The rover's body frame is four posts with a roof frame on top, all of 30 mm slotted profile. Its joints are single screws, so it can lean forward and back. Stop that with one piece on each side; two a year.

Datum: the middle of the slot in the rear post's inner face, 25 mm above the deck. The roof rail's middle runs 305.5 mm above that point. The rail's outer face is 12 mm further in toward the rover's centreline than the post's inner face. Both slots are 8 mm and take M6 nuts anywhere along them.

Body, mast and head weigh about 25 kg together. On a 20° slope they push 84 N lengthwise, shared by the two sides, and the push can come from either end. The space between the posts is otherwise needed for batteries and cables, so stay close to the side.

A diagonal is the stiffest answer for its weight. At 45° it runs 305.5 mm up and 305.5 mm forward, so its two holes are 432 mm apart.

The post and the rail face each other across a 12 mm offset, and that decides the thickness. A flat bar 12 mm thick lies against both faces at once, with no joggle and no packing. One screw goes in from the inner side and the other from the outer.

The load is small: 42 N a side becomes about 60 N along the bar. In compression a 28 × 12 mm section of this length would buckle only at about 15 kN, so one bar each side can take pushes from both ends, and no crossed pair is needed.

It is laser-cut from 6061 plate with round ends and drilled 6.6 mm for M6. The bar has no hand, so both sides use the same piece.

The model, in CadQuery:

```python
"""Body brace, lying flat along x. The origin is midway between the two holes, on the face that meets the post; the brief's datum is the middle of the hole at -x, on that same face."""

import math
import cadquery as cq

GROUSER_H = 4
CLEARANCE = 304
SLOT8 = (30, 8.2, 2.1, 16.5, 4.8, 9, 6.8, 2)
BAR = SLOT8[0]
RAIL_Z = CLEARANCE + GROUSER_H + BAR
FRAME_TOP = RAIL_Z + BAR
DECK_T = 6
DECK_Z = FRAME_TOP + DECK_T
BODY_TOP = 721
SKIN = 1.5
ROOF_Z = BODY_TOP - SKIN - BAR / 2
BRACE_T, BRACE_W, BRACE_FOOT = 12, 28, DECK_Z + 25
BRACE_RISE = ROOF_Z - BRACE_FOOT
CLEAR = {3: 3.4, 4: 4.5, 5: 5.5, 6: 6.6, 8: 9, 12: 13}
BOTH = (-1, 1)

BRACE_L = math.hypot(BRACE_RISE, BRACE_RISE)

# A flat bar from the rear post to the roof rail
brace = (
    cq.Workplane("XY")
    .slot2D(BRACE_L + BRACE_W, BRACE_W)
    .extrude(BRACE_T)
    .faces(">Z")
    .workplane(origin=(0, 0, BRACE_T))
    .pushPoints([(end * BRACE_L / 2, 0) for end in BOTH])
    .hole(CLEAR[6])
)

result = brace
```
